In a four-pole spindle motor, this iron carries the field through the rotor and passes 95 N m to the shaft, at up to 12,000 rpm and about 200 °C. It takes up 165 mm of a plain shaft seat 60.08 mm in diameter, from a shoulder on, inside a stator bore of 140 mm with a 0.45 mm air gap whose field peaks at 0.85 T and is much weaker at top speed. It must hold 28 aluminium conductor bars of about 100 mm² each, joined by a ring at both ends; balance is G1, and 3,000 a year are needed.

A key would upset a G1 balance, so the core grips by shrinkage alone. Its 60 mm bore is 0.08 mm under the shaft. A pressure of 2 MPa over the 165 mm seat already carries 224 N m at a friction of 0.12.

I stamp it from 0.35 mm M270-35A. Each slot is drawn between two rounds, 3.5 mm radius at 65 mm from the axis and 1.9 mm at 50.7 mm. That gives 103 mm² for the bar and leaves parallel teeth 7.6 mm wide, at about 0.85 x 15.6 / 7.6 = 1.7 T. At 12,000 rpm a tooth and its bar pull on the tooth's root with roughly 135 N per millimetre of length, or 18 MPa.

The slots open to the gap through 1.2 mm slits. Closed iron bridges would divert the weak field of top speed past the bars. The lips beside each slit still hold the 7 mm wide bar in.

CAD program (CadQuery, mm):

```python
"""Rotor core. Stamped with stock in its bore and outside, which is ground off once the cage is in."""

import cadquery as cq

STATOR_L = 185
BORE_R = 70
END_PACKET = 10
CORE_L = STATOR_L - 2 * END_PACKET
AIR_GAP, BARS, BAR_SLIT, BAR_TOP, BAR_FOOT = 0.45, 28, 1.2, (65, 3.5), (50.7, 1.9)  # a bar's two rounds: from the axis, radius
ROTOR_R = BORE_R - AIR_GAP
SEAT_D = 60


def ring(bore, outside, length):
    return cq.Workplane("XY").circle(outside / 2).circle(bore / 2).extrude(length)


def rotor_bars():
    (x1, r1), (x0, r0) = BAR_TOP, BAR_FOOT
    s = (r1 - r0) / (x1 - x0)
    c = (1 - s * s) ** 0.5
    slit = cq.Workplane("XY").center(ROTOR_R, 0).rect(2 * r1, BAR_SLIT).extrude(CORE_L)
    bar = (
        cq.Workplane("XY")
        .moveTo(x1 - r1 * s, -r1 * c)
        .threePointArc((x1 + r1, 0), (x1 - r1 * s, r1 * c))
        .lineTo(x0 - r0 * s, r0 * c)
        .threePointArc((x0 - r0, 0), (x0 - r0 * s, -r0 * c))
        .close()
        .extrude(CORE_L)
        .union(slit)
    )
    return (
        cq.Workplane("XY")
        .polarArray(0, 0, 360, BARS)
        .eachpoint(lambda loc: bar.val().moved(loc))
    )


stock = 0

result = ring(SEAT_D - 2 * stock, 2 * (ROTOR_R + stock), CORE_L).cut(rotor_bars())
```
